Eight identical pillars hold the two decks of a quadcopter's body 35 mm apart; that makes 8,000 a year. M3 screws enter each pillar from both ends, 7 mm deep from below and 6 mm from above.

The upper deck carries a battery of 30 N, doubled in a pull-up. Count on four pillars sharing it, 15 N each.

Soft plastic holders also grip some of them. One has sleeves of 5.7 mm bore and 10 mm height, standing on the lower deck. Another has sleeves of 4.7 mm bore and 6.8 mm height, centred halfway up, and vibration must not make it creep up or down. Each holder should stretch by about 0.3 mm to grip. All eight pillars must be interchangeable and fit either way up.

The holders decide the profile. A 6 mm body stretches the 5.7 mm sleeves by 0.3 mm. Halfway up, a waist of 5 mm diameter and 7 mm length does the same for the 4.7 mm sleeves, and its sloping shoulders keep them from creeping.

The pillar is turned from aluminium 6061-T6 bar and anodised, which suits 8,000 small round pieces a year. At 15 N strength isn't in question; thread depth is. Each end has 10 mm of M3 thread, more than either screw needs, with the drill going to 12 mm. The waist starts at 14 mm, so it is cut in solid metal and not around a hole.

Both halves are the same, so there is no wrong way up. A 0.3 mm chamfer at each end takes off the burr and, as it narrows the end to 5.4 mm, leads the 5.7 mm sleeves on. It can't lead in the 4.7 mm sleeves: they have to be stretched over the end by hand, and by 1.3 mm, or 28%, to pass the 6 mm body on their way to the waist. Soft plastic bears that.

The model, in CadQuery:

```python
"""Standoff. ."""

import cadquery as cq

BAY_H = 35
POST_D, POST_WAIST, POST_END, POST_THREAD = 6, 5, 12, 10
BREAK = 0.3  # lead-in chamfers

r, waist = POST_D / 2, POST_WAIST / 2
half = [(r - BREAK, 0), (r, BREAK), (r, POST_END), (waist, POST_END + 2)]
post = (
    cq.Workplane("XZ")
    .polyline([(0, 0), *half, *((x, BAY_H - z) for x, z in reversed(half)), (0, BAY_H)])
    .close()
    .revolve(360, (0, 0, 0), (0, 1, 0))
)
for end in ("<Z", ">Z"):
    post = post.faces(end).workplane().cboreHole(2.5, 3, POST_THREAD, depth=POST_THREAD + 2)

result = post
```
